To take play out of a linear guide, two of its rollers must shift sideways under an aluminium carriage and then be locked. Each roller hangs on an M6 stud and bears upward with its 11 mm inner ring, 0.5 mm below the carriage; its outer ring, 22 mm across, must turn freely. From the inner ring out to 16 mm across, the roller's face is sunk by 0.4 mm. The part to be designed joins stud and carriage. Its pocket, measured from the carriage's underside, is 4.5 mm deep and 14.2 x 15.2 mm, longer across the rail, with 3.2 mm corner radii. A slot 6.4 x 7.6 mm in the pocket's floor lets the stud through to a lock nut, tightened to 6 N m, which mustn't turn the stud. An M3 set screw pushes from the side, 2.3 mm above the underside. The yearly number is 4,000.

A square block can't turn in a square pocket, so if the stud is screwed tight into it, the nut can be tightened from above with one tool. Bright 14 mm square bar in free-cutting steel already has the right sides, with 0.2 mm of play in the guided direction and 0.6 mm each way across the rail. The lathe does the rest.

The corners are turned to 16 mm, because square ones would foul the pocket's radii. The body is 4.5 mm thick and fills the pocket's depth. A boss 12 mm across and 0.5 mm high bears on the roller's inner ring and keeps the body off the outer one. The M6 thread runs through all 5 mm.

At 6 N m the nut pulls with about 6 / (0.2 x 0.006) = 5 kN. The back has roughly 130 mm² on the aluminium round the slot, so the pressure is 38 MPa. Steel also stands up to the set screw's point. The piece is blackened.

The part in build123d (millimetres):

```python
"""Roller slider. Square bar with its corners turned off. The boss, at z = 0, bears on the roller's inner ring; the back lies in the carriage."""

from build123d import *

EDGE = 0.4
STUD_D = 6
SHIM_D, SHIM_T = 12, 0.5                     # the boss: diameter and height
SLIDER_W = 14
SLIDER_D = 16
SLIDER_T = 4.5
UP = (Align.CENTER, Align.CENTER, Align.MIN)
SLIDER_H = SLIDER_T + SHIM_T

with BuildPart() as slider:
    with BuildSketch(Plane.XZ):
        Polygon((STUD_D / 2 + EDGE, 0), (SHIM_D / 2, 0), (SHIM_D / 2, SHIM_T), (SLIDER_D / 2, SHIM_T), (SLIDER_D / 2, SLIDER_H - EDGE), (SLIDER_D / 2 - EDGE, SLIDER_H),
                (STUD_D / 2, SLIDER_H), (STUD_D / 2, EDGE), align=None)
    revolve(axis=Axis.Z)
    Box(SLIDER_W, SLIDER_W, SLIDER_H, align=UP, mode=Mode.INTERSECT)

result = slider.part
```
